On a stacker's lifting carriage, something must stop the pallet's load from sliding into the mast, and keep the carriage's two side plates square to each other. Measure x from the centre line and z from the floor, forks down.
- Side plates: steel, 20 thick, outer faces at x = ±307, with upright rear edges from z = 200 to 520
- Below: a steel heel plate whose top is at z = 200. Its rear face is 20 behind the side plates' edges, and the load must meet one flush face
- Load: 1,400 kg braked at 1.2 m/s², so 1.7 kN, anywhere up to z = 600
- The driver looks through it to the forks
- One per truck, 150 trucks a year

A frame can answer all three needs: it backs the load, ties the side plates and leaves a view, if bars stand in its window. I cut it in one piece from 20 mm S355 by laser. A frame welded from bars would put a joint in each corner, where racking bends it most.

The thickness brings its face flush with the heel plate's. It is 614 mm wide, out to the side plates' outer faces, and 400 high. The window is 460 by 260 mm, which leaves a top bar of 80, a lower bar of 60 and uprights of 77.

An open window fails to back small goods: a box less than 460 wide and 260 high can slide through it into the mast. So I leave three upright bars, 20 mm wide, standing in the same plate. They part the window into four openings of 100 mm, with 30 mm corner radii. The whole push at the middle of one bar gives 1.7 kN × 260 / 4 = 111 N m on 20 × 20 mm, or 83 MPa, which S355 bears easily. A box narrower than 100 mm can still pass between the bars, so such goods must be wrapped to their pallet.

The worst push on the frame itself is at the middle of the top bar, with the side plates 574 mm apart: 1.7 kN × 574 / 4 = 244 N m on 80 × 20 mm, or 46 MPa. The outer top corners are rounded to 50 mm and the edges broken, since loads and hands pass there. It is welded to its neighbours.

The part in CadQuery (millimetres):

```python
"""Carriage face.

Its x is the brief's x, and its y is the brief's z, from the floor. The face that meets the load is on z = 0, and the plate is thick from there toward the mast.
"""

import cadquery as cq

EDGE_BREAK = 0.3  # cut edges that a hand meets are dressed with a flap disc before painting
MAST_HALF = 425
RAIL_H = 55
RAIL_GAP = 4
INNER_HALF = MAST_HALF - RAIL_H - RAIL_GAP
PLATE_HALF = INNER_HALF - RAIL_H - RAIL_GAP  # outer faces of the carriage's side plates
FACE_T = 20
FACE_TOP = 600
HEEL_TOP = 200

plate = (
    cq.Workplane("XY", origin=(0, HEEL_TOP, 0))
    .box(2 * PLATE_HALF, FACE_TOP - HEEL_TOP, FACE_T, centered=(True, False, False))
    .edges("|Z and >Y")
    .fillet(50)
)

# the bars left between these openings keep small goods out of the mast
y0, y1 = HEEL_TOP + 60, FACE_TOP - 80
openings = (
    cq.Workplane("XY")
    .pushPoints([(x + 50, (y0 + y1) / 2) for x in (-230, -110, 10, 130)])
    .rect(100, y1 - y0)
    .extrude(FACE_T)
    .edges("|Z")
    .fillet(30)
)

result = plate.cut(openings).faces("<Z or >Z").edges().chamfer(EDGE_BREAK)
```
